Design the bearing housing that hangs under the tip of a handling arm's first link and lets the second link swing about a vertical axis. From its lower end, two 32012 bearings (60 × 95 × 23) back against shoulders at 36 and 154 mm, with 75 × 95 × 10 seals outside them; at 187 mm it meets the arm's pad, which has a 104.4 mm bore and six M10 threads on a 150 mm circle, reached only from below. Its lower face carries a brake bracket with four M6 countersunk holes at 45° and two 8 mm dowels at 90°, all on a 114 mm circle; loads are 2.7 kN·m of bending and 1.05 kN·m of torque from the bracket's swing stop, indoors and greased, for ten housings a year.

Everything here is round, so the housing is turned and bored from S355 hollow bar, then drilled.

The body is 115 mm across. The bracket's screws lie at a radius of 57 mm and would break out of it, so the lower end has a 132 mm collar, 28 mm high. The top flange is 172 mm across and 16 thick, with six 11 mm holes. M10 heads passing up from below clear the collar by 1 mm. A 3 mm high, 104 mm spigot centres the housing in the pad.

Two reamed dowel holes take the stop's torque: 1.05 kN·m / 114 mm = 9.2 kN each, which friction under four M6 screws shouldn't have to carry. They are drilled and reamed with the bracket screwed on, so that both pins bear, and housing and bracket then stay a pair.

Between the cups a 101 mm grease room leaves a 7 mm wall, stressed to at most 2.7 kN·m / 60 cm³ = 45 MPa. A nipple feeds it at mid-height.

CAD program (CadQuery, mm):

```python
"""Elbow housing."""

import math
import cadquery as cq

PITCH = {5: 0.8, 6: 1, 8: 1.25, 10: 1.5, 12: 1.75, 16: 2, 20: 2.5}  # ISO 261 coarse
CLEAR = {5: 5.5, 6: 6.6, 8: 9, 10: 11, 12: 13.5, 16: 17.5, 20: 24}  # clearance holes
LEAD_IN = 1  # chamfer on bores, spigots and shaft ends
REAM_STOCK = 0.3
DRILL_POINT = 118
BEARING_OD = 95  # 32012, seal 75 x 95 x 10
WRIST_LENGTH, WRIST_SEAT, WRIST_THROUGH = 190, 36, 87
ELBOW_ROOM = 101
CUP_LAND = 10
CUP_FIT = 0.05  # P7 seats
BODY_D, COLLAR_D, COLLAR_H = 115, 132, 28
TOP_SPIGOT_D, TOP_SPIGOT_H = 104, 3
ELBOW_FLANGE_D, ELBOW_FLANGE_T, ELBOW_CIRCLE, ELBOW_SCREWS = 172, 16, 150, 6
END_CIRCLE = 114
DOWEL_D = 8
DOWEL_DEPTH = 14
WRIST_FACE = WRIST_LENGTH - TOP_SPIGOT_H


def turned(*points):
    """A turned solid, from the (diameter, z) points of its half section."""
    half = cq.Workplane("XZ").polyline([(d / 2, z) for d, z in points]).close()
    return half.revolve(360, (0, 0, 0), (0, 1, 0))


def blind_hole(d, depth, drill, drill_depth):
    """The cutter for a hole up from z = 0, ending in the drill's point."""
    point = drill / 2 / math.tan(math.radians(DRILL_POINT / 2))
    return turned((0, 0), (d, 0), (d, depth), (drill, depth), (drill, drill_depth), (0, drill_depth + point))


def tap_drill(d):
    return math.ceil((d - PITCH[d]) * 10) / 10


def tapped_hole(d, depth):
    return blind_hole(d, depth, tap_drill(d), depth + 3 * PITCH[d])


def dowel_hole(d, depth):
    return blind_hole(d, depth, d - REAM_STOCK, depth + 0.5)


def around(tool, circle, count, start):
    """Copies of a cutter on a pitch circle."""
    places = cq.Workplane("XY").polarArray(circle / 2, start, 360, count)
    return places.eachpoint(lambda loc: tool.val().moved(loc), True)


def rims(part, *places):
    """The round edges about z at these (diameter, z)."""
    return part.edges("%CIRCLE").filter(
        lambda e: any(
            abs(e.radius() - d / 2) < 0.01 and (e.Center() - cq.Vector(0, 0, z)).Length < 0.01
            for d, z in places
        )
    )


under = WRIST_FACE - ELBOW_FLANGE_T
od, far = BEARING_OD - CUP_FIT, WRIST_LENGTH - WRIST_SEAT
low, high = WRIST_SEAT + CUP_LAND, far - CUP_LAND

body = turned(
    (COLLAR_D, 0),
    (COLLAR_D, COLLAR_H),
    (BODY_D, COLLAR_H),
    (BODY_D, under),
    (ELBOW_FLANGE_D, under),
    (ELBOW_FLANGE_D, WRIST_FACE),
    (TOP_SPIGOT_D, WRIST_FACE),
    (TOP_SPIGOT_D, WRIST_LENGTH),
    (od, WRIST_LENGTH),
    (od, far),
    (WRIST_THROUGH, far),
    (WRIST_THROUGH, high),
    (ELBOW_ROOM, high),
    (ELBOW_ROOM, low),
    (WRIST_THROUGH, low),
    (WRIST_THROUGH, WRIST_SEAT),
    (od, WRIST_SEAT),
    (od, 0),
)
body = rims(
    body,
    (od, 0),
    (od, WRIST_LENGTH),
    (COLLAR_D, 0),
    (TOP_SPIGOT_D, WRIST_LENGTH),
    (COLLAR_D, COLLAR_H),
    (ELBOW_FLANGE_D, under),
    (ELBOW_FLANGE_D, WRIST_FACE),
).chamfer(LEAD_IN)

# grease nipple
body = body.cut(cq.Workplane("YZ", origin=(0, 0, WRIST_LENGTH / 2)).circle(6 / 2).extrude(BODY_D / 2))

body = (
    body.copyWorkplane(cq.Workplane("XY", origin=(0, 0, WRIST_FACE)))
    .polarArray(ELBOW_CIRCLE / 2, 30, 360, ELBOW_SCREWS)
    .hole(CLEAR[10], 2 * ELBOW_FLANGE_T)
)
body = body.cut(around(tapped_hole(6, 12), END_CIRCLE, 4, 45))
body = body.cut(around(dowel_hole(DOWEL_D, DOWEL_DEPTH), END_CIRCLE, 2, 90))

result = body
```
